This closes the open front of a welded outdoor robot body, 460 mm wide, against rain. Datum: ground under the body's middle, x forward, z up.

The body's edge runs from the flat top at z 339 through (250, 339), (382, 228), (382, 164) and toward (326, 108). The deck ends at x 227. Spacers hold the cover 3.5 mm off the body, over foam.

M4 nuts, up to 0.7 mm out of place:
- x 236 on top, y 0 and ±194
- y ±219: 86 mm down the upper slope, z 198 on the nose, 36 mm down the lower slope
- 64 mm down the lower slope, y ±55 and ±165

Two bumper feet, 25 x 1.5 mm tube, bolt on with M8 at z 198, y ±140. Each can push with 9 kN against a solid block behind the cover. An M12 breather vent needs a sheltered place. 200 a year, in a bright colour.

The foam lies on the body, so the cover needs no sides of its own. One strip of 2 mm 5052-H32, laser-cut and bent three times on parallel lines, follows the body 3.5 mm outside it. This alloy bends without cracking and doesn't rust where the yellow powder coat is chipped.

It starts at x 227.5, which leaves a 0.5 mm seam to the deck, and ends 72 mm down the lower slope, just past the last screws.

The thirteen screw holes are 5.5 mm for M4, which takes up 0.75 mm of scatter in any direction. The bumper bolts have 9 mm holes. A foot's ring of 111 mm² presses on the sheet with 9,000 / 111 = 81 MPa, well below its yield, and the block behind keeps it flat.

The vent's 12.2 mm hole is 25 mm down the lower slope, where rain can't fall on it.

The model, in OpenSCAD:

```openscad
// Front cover.

$fn = 96;

CLEAR_8 = 9;  // ISO 273 medium clearance hole
SIDES = [-1, 1];
HALF_W = 230;
FLOOR_Z = 108;
TOP_Z = 339;
RIDGE_X = 250;  // where the flat top ends
NOSE_X = 382;
NOSE_LOW = 164;
SLOPE = 40;
CHIN = 45;  // lower slope
NOSE_TOP = TOP_Z - (NOSE_X - RIDGE_X) * tan(SLOPE);
KEEL_X = NOSE_X - (NOSE_LOW - FLOOR_Z) / tan(CHIN);
END_LINE = [[0, TOP_Z], [RIDGE_X, TOP_Z], [NOSE_X, NOSE_TOP], [NOSE_X, NOSE_LOW], [KEEL_X, FLOOR_Z]];
// the faces along END_LINE
TOP = 0;
UPPER = 1;
NOSE = 2;
LOWER = 3;
FOAM_GAP = 3.5;
FOAM_W = 16;
FLOAT_4 = 5.5;  // screw holes that take up the scatter of the welded hull
COVER_T = 2;
SKIN = FOAM_GAP + COVER_T;  // the covers' outside above the hull
SEAM_X = 227;  // between deck and cover
SEAM = 0.5;
COVER_CHIN = 72;
VENT_WAY = 25;
VENT_D = 12;
VENT_PLAY = 0.2;
EDGE_SCREW_Y = 219;
TOP_SCREW_Y = [-194, 0, 194];
LIP_SCREW_X = 236;
CHIN_SCREW_Y = [-165, -55, 55, 165];
BUMPER_Z = 198;
EDGE_SCREWS = [[UPPER, 86], [NOSE, NOSE_TOP - BUMPER_Z], [LOWER, 36]];  // face, way along it
STANDOFF_Y = 140;
BEND_STEPS = 16;
eps = 0.01;

function unit(v) = v / norm(v);

// Unit normals to the left of each stretch of a line.
function normals(line) =
    [for (i = [0 : len(line) - 2]) unit([line[i].y - line[i + 1].y, line[i + 1].x - line[i].x])];

// The line that runs at that distance to the left of a line of points.
function beside(line, way) =
    let (n = normals(line), last = len(line) - 1)
    [for (i = [0 : last])
        let (a = n[max(i - 1, 0)], b = n[min(i, last - 1)])
        line[i] + way * (a + b) / (1 + a * b)];

// The line with its corners, which all turn right, rounded to radius r.
function bent(line, r) =
    let (
        n = normals(line),
        last = len(line) - 1,
        arcs = [for (i = [1 : last - 1])
            let (
                a = n[i - 1],
                b = n[i],
                centre = line[i] - r * (a + b) / (1 + a * b),
                start = atan2(a.y, a.x),
                turn = atan2(b.y, b.x) - start
            )
            for (k = [0 : BEND_STEPS])
                let (angle = start + turn * k / BEND_STEPS)
                centre + r * [cos(angle), sin(angle)]]
    )
    concat([line[0]], arcs, [line[last]]);

// A point of END_LINE, some way along a face.
function end_point(face, way) =
    END_LINE[face] + way * unit(END_LINE[face + 1] - END_LINE[face]);

// END_LINE from one [face, way] to another.
function end_line(start, stop) = concat(
    [end_point(start[0], start[1])],
    [for (i = [start[0] + 1 : stop[0]]) END_LINE[i]],
    [end_point(stop[0], stop[1])]
);

// The section of a sheet of thickness t that lies to the left of the line, bent to a radius of t inside.
module folded(line, t) {
    near = bent(line, t);
    far = bent(beside(line, t), 2 * t);
    polygon(concat(near, [for (i = [len(far) - 1 : -1 : 0]) far[i]]));
}

// A place on a face of the hull's front end: x runs down the face, z stands out of it.
module on_end(face, way, y = 0, lift = 0) {
    p = end_point(face, way);
    along = END_LINE[face + 1] - END_LINE[face];
    translate([p.x, y, p.y])
        rotate([0, -atan2(along.y, along.x), 0])
            translate([0, 0, lift])
                children();
}

module edge_screws(lift) {
    for (side = SIDES, s = EDGE_SCREWS)
        on_end(s[0], s[1], side * EDGE_SCREW_Y, lift) children();
}

module chin_screws(lift) {
    for (y = CHIN_SCREW_Y)
        on_end(LOWER, COVER_CHIN - FOAM_W / 2, y, lift) children();
}

module top_screws(x, lift) {
    for (y = TOP_SCREW_Y)
        on_end(TOP, x, y, lift) children();
}

module cover_screws(lift) {
    edge_screws(lift) children();
    top_screws(LIP_SCREW_X, lift) children();
    chin_screws(lift) children();
}

// Cutter through the sheet, down from its outside.
module hole(d) {
    translate([0, 0, -COVER_T - eps])
        cylinder(d = d, h = COVER_T + 2 * eps);
}

module cover() {
    difference() {
        rotate([90, 0, 0])
            linear_extrude(height = 2 * HALF_W, center = true)
                folded(beside(end_line([TOP, SEAM_X + SEAM], [LOWER, COVER_CHIN]), FOAM_GAP), COVER_T);
        cover_screws(SKIN) hole(FLOAT_4);
        for (side = SIDES)
            on_end(NOSE, NOSE_TOP - BUMPER_Z, side * STANDOFF_Y, SKIN) hole(CLEAR_8);
        on_end(LOWER, VENT_WAY, 0, SKIN) hole(VENT_D + VENT_PLAY);
    }
}

cover();
```
